This part holds the fixed axle of a robot's hub motor and lets it rise and fall 10 mm each way on two level, parallel links. From the floor under the axle (y rearward, z up), the axle lies at z 70; it is 15 mm thick with level flats 13 mm apart, and comes in from above with its motor on, to be held by a separate cap. The links' ears stand 26.8 mm apart on 8 mm pins at y -37, z 62 and z 106, in flanged bushes 10 mm outside, 9 mm long under 1 mm flanges, two to a pin. A spring 21 mm across presses down at y 48, z 74, round an M8 rod fixed to the chassis. The chassis top is at z 42, with a rubber stop up to z 48 round the rod. Spring force reaches 300 N and motor torque 9 N m. The middle of the 140 mm tyre is 52.5 mm to the side of the spring and of the links' middle. Needed: 200 a year.

Axle, pins and spring must sit true to each other, so I mill one block from 6061 and profile it in one setting from the side. It is 24 mm wide: with two 1 mm flanges that leaves 0.8 mm of play between the ears.

The axle drops into a slot 15.2 mm wide and rests on its lower flat at z 63.5. The top face is at z 76, half a millimetre below the upper flat, so the cap clamps the axle and not the block. Its two M5 threads are at y ±16.

The spring's 300 N at 48 mm and the motor's 9 N m make 23 N m. Over pivots 44 mm apart that is about 530 N a pin, and the drive force brings the lower one to about 640 N. The tyre's 300 N, 52.5 mm out to the side, also tips the block with 16 N m, and its drive force of 130 N turns it with 7 N m. Two pins share this, each in bushes whose middles are 15 mm apart, so the worst bush bears about 760 N. On its seat of 10 x 9 mm that is about 8 N/mm², which 6061 bears easily.

The underside by the rod is at z 58 and meets the stop after 10 mm. The lower eye ends at z 53, which leaves 1 mm over the chassis there. The rod's hole is 11 mm, since the links' arc moves the block 0.9 mm forward.

The model, in CadQuery:

```python
"""Wheel carrier."""

import math
import cadquery as cq

BELLY_Z = 36
CHASSIS_T = 6
FLOOR_Z = BELLY_Z + CHASSIS_T
WHEEL_D = 140
INNER_BEARING = (15, 32, 9)
AXLE_FLATS = 13
CARRIER_W = 24
CARRIER_TOP = 76
TRAVEL = 10
LUG_Y, LINK_ZS, EYE_R = -37, (62, 106), 9
BUSH_D = 10
CAP_SCREWS = [(0, -16), (0, 16)]
CAP_Z = (WHEEL_D + AXLE_FLATS) / 2
SPRING_Y = 48
SPRING_Z = 74
SPRING_SEAT = 21.5
PAD_T = 6
ROD_HOLE = 11


def rounded(plane, points):
    """A closed wire on the workplane through (u, v, corner radius)."""
    spots, turns = [cq.Vector(u, v) for u, v, _ in points], []
    for k, (_, _, radius) in enumerate(points):
        here = spots[k]
        back = (spots[k - 1] - here).normalized()
        on = (spots[(k + 1) % len(spots)] - here).normalized()
        half = back.getAngle(on) / 2
        run = radius / math.tan(half)
        middle = here + (back + on).normalized() * (radius / math.sin(half) - radius)
        turns.append((here + back * run, middle, here + on * run))

    outline = plane.moveTo(turns[0][0].x, turns[0][0].y)
    last = turns[0][0]
    for start, middle, end in turns:
        if (start - last).Length > 1e-6:
            outline = outline.lineTo(start.x, start.y)
        outline = outline.threePointArc((middle.x, middle.y), (end.x, end.y))
        last = end
    return outline.close()


AXLE_SLOT = INNER_BEARING[0] / 2 + 0.1
LUG_PIVOTS = [(LUG_Y, z) for z in LINK_ZS]
LUG_FOOT, LUG_TOP, DROOP_Z = LINK_ZS[0] - EYE_R, LINK_ZS[1] + EYE_R, FLOOR_Z + PAD_T + TRAVEL
CARRIER_SLOT = [(AXLE_SLOT, CARRIER_TOP, 0.8), (AXLE_SLOT, CAP_Z - AXLE_FLATS, 3.2), (-AXLE_SLOT, CAP_Z - AXLE_FLATS, 3.2), (-AXLE_SLOT, CARRIER_TOP, 0.8)]
CARRIER_HULL = [(LUG_Y + EYE_R, CARRIER_TOP, 3.5), (LUG_Y + EYE_R, LUG_TOP, EYE_R), (LUG_Y - EYE_R, LUG_TOP, EYE_R), (LUG_Y - EYE_R, LUG_FOOT, EYE_R),
                (16, LUG_FOOT, 10), (30, DROOP_Z, 10), (SPRING_Y + 14, DROOP_Z, 2), (SPRING_Y + 14, CARRIER_TOP, 2)]

side = cq.Workplane("YZ", origin=(-CARRIER_W / 2, 0, 0))
top = cq.Workplane("XY", origin=(0, 0, CARRIER_TOP))

result = (
    rounded(side, CARRIER_HULL + CARRIER_SLOT)
    .extrude(CARRIER_W)
    .pushPoints(LUG_PIVOTS)
    .circle(BUSH_D / 2)
    .cutBlind(CARRIER_W)
    .edges("%CIRCLE")
    .filter(lambda e: abs(e.radius() - BUSH_D / 2) < 0.01)
    .chamfer(0.4)
    .cut(top.pushPoints(CAP_SCREWS).circle(5 / 2).extrude(-13))
    .cut(top.moveTo(0, SPRING_Y).circle(SPRING_SEAT / 2).extrude(SPRING_Z - CARRIER_TOP))
    .cut(top.moveTo(0, SPRING_Y).circle(ROD_HOLE / 2).extrude(DROOP_Z - CARRIER_TOP))
)
```
